Each robot arm has three hand holes, 120 × 80 mm with round ends, through which its cable harness is drawn out and clipped. We need what closes them and carries the clips: 900 a year. Around each hole is a machined pad of 160 × 120 mm with corners of R12. From its middle, four M6 threads lie at (±68, ±48). The clips sit on an M6 post that stands inward from the middle and is held by a nut outside. The load is only the pull of the cables as the arm moves, in a dusty hall.

A flat plate does all of this: it closes the hole and holds the post. It is laser-cut from 3.04 mm DC01 sheet, tumbled to take off the sharp edges, and painted. There is nothing to bend and no tool to pay for.

The outline follows the pad, 160 × 120 mm with R12 corners, so no edge stands over. It overlaps the hole by 20 mm on every side. Four 7 mm holes take the M6 screws with 1 mm of play, enough for a cast and drilled pad. They lie 12 mm from the edges.

A fifth 7 mm hole in the middle takes the post. Post and clips can therefore be fitted on the bench side, with the harness pulled out, before the cover goes on. It weighs under half a kilogram.

The part in build123d (millimetres):

```python
"""Harness cover."""

from build123d import *

EDGE_BREAK = 0.5
HATCH = (160, 120, 3.04)
HATCH_PITCH = (136, 96)


def grid(at, pitch):
    return [(at[0] + sx * pitch[0] / 2, at[1] + sy * pitch[1] / 2) for sx in (-1, 1) for sy in (-1, 1)]


def plate(length, width, thickness, holes=(), corner=5.0, broken=False):
    """A flat plate about the origin, its underside at z = 0; holes are (x, y, d). broken: its outline is chamfered on both faces."""
    with BuildPart() as blank:
        with BuildSketch():
            RectangleRounded(length, width, corner) if corner else Rectangle(length, width)
            for x, y, d in holes:
                with Locations((x, y)):
                    Circle(d / 2, mode=Mode.SUBTRACT)
        extrude(amount=thickness)
        if broken:
            faces = blank.faces().sort_by(Axis.Z)
            chamfer(faces[0].outer_wire().edges() + faces[-1].outer_wire().edges(), EDGE_BREAK)
    return blank.part


result = plate(*HATCH, [(x, y, 7) for x, y in [(0, 0), *grid((0, 0), HATCH_PITCH)]], 12)
```
